An operator swings a dispensing arm about a fixed vertical post and locks it by hand tool. This part joins arm to post. The datum is the post's axis, at the part's underside.

- Post: ground and chromed, 19.95 mm.
- It rests on a collar of 38 mm diameter. A 5 mm pin stands 3 mm out of the collar, 14.5 mm from the axis, on the side away from the arm. It must stop the swing at 90° each way.
- Arm: 40 mm square steel tube, 2 mm wall, lying on top and starting 12 mm from the axis, joined for good.
- One tool locks and frees the swing. The arm must not drop while it is free.
- Load: 43 N m about the post when the arm is pulled against a stop.
- 200 a year.

I use a split block: a 20 mm reamed bore, a 1.5 mm slit from it to the arm's end, and an M6 screw 26 mm from the axis that draws the jaws together. The block is 42 mm high, about twice the bore, so the arm doesn't rock.

Welded across both jaws, the arm would hold the slit open. The front jaw is therefore 2 mm lower, and the tube touches only the rear one. Welding distorts the bore, so it is reamed afterwards with a shim in the slit.

A curved groove in the underside, 6 mm wide and 4 mm deep, runs over the pin and ends where the swing reaches 90°. At 43 N m the pin presses with 3 kN on 5 × 3 mm, or 200 MPa. In bar over 40 mm thick, S235 yields at 215, so the margin is slim.

The block is milled from S235, which welds to the arm.

The model, in CadQuery:

```python
"""Arm clamp. The arm is welded to the rear jaw only, so that the front one can close."""

import math
import cadquery as cq

M6 = (6, 1)
CLEAR = {3: 3.4, 4: 4.5, 5: 5.5, 6: 6.6}
TUBE = 40
POST_BORE = 20
STOP_R, STOP_D, STOP_GROOVE, STOP_DEPTH = 14.5, 5, 6, 4  # the pin's distance from the axis and its diameter, the groove's width and depth
SWING_LIMIT = 90
CLAMP_H, CLAMP_END, CLAMP_SLIT, CLAMP_RELIEF, PINCH_X = 42, 46, 1.5, 2, 26

HALF = TUBE / 2
STOP_ARC = SWING_LIMIT - math.degrees((STOP_GROOVE - STOP_D) / 2 / STOP_R)

body = (
    cq.Workplane("XY", origin=(-HALF, -HALF, 0))
    .box(HALF + CLAMP_END, TUBE, CLAMP_H, centered=False)
    .edges("|Z")
    .fillet(2)
)
relief = cq.Workplane("XY", origin=(-HALF, -HALF, CLAMP_H - CLAMP_RELIEF)).box(
    HALF + CLAMP_END, HALF + CLAMP_SLIT / 2, CLAMP_RELIEF, centered=False
)
slit = cq.Workplane("XY").box(CLAMP_END, CLAMP_SLIT, CLAMP_H, centered=(False, True, False))

# The stop groove, an arc with round ends
end = math.radians(180 - STOP_ARC)
c, s = math.cos(end), math.sin(end)
inner, outer = STOP_R - STOP_GROOVE / 2, STOP_R + STOP_GROOVE / 2
tip_x = STOP_R * c + STOP_GROOVE / 2 * s
tip_y = STOP_R * s - STOP_GROOVE / 2 * c
groove = (
    cq.Workplane("XY")
    .moveTo(outer * c, outer * s)
    .threePointArc((-outer, 0), (outer * c, -outer * s))
    .threePointArc((tip_x, -tip_y), (inner * c, -inner * s))
    .threePointArc((-inner, 0), (inner * c, inner * s))
    .threePointArc((tip_x, tip_y), (outer * c, outer * s))
    .close()
    .extrude(STOP_DEPTH)
)
bore = cq.Workplane("XY").circle(POST_BORE / 2).extrude(CLAMP_H)

result = (
    body.cut(relief)
    .cut(slit)
    .cut(groove)
    .cut(bore)
    # The pinch screw: head and clearance in the front jaw, thread in the rear one
    .copyWorkplane(cq.Workplane("XZ", origin=(0, -HALF, 0)))
    .pushPoints([(PINCH_X, CLAMP_H / 2)])
    .cboreHole(CLEAR[6], 11, 6, depth=HALF)
    .copyWorkplane(cq.Workplane("ZX", origin=(0, HALF, 0)))
    .pushPoints([(CLAMP_H / 2, PINCH_X)])
    .hole(M6[0], depth=HALF)
)
```
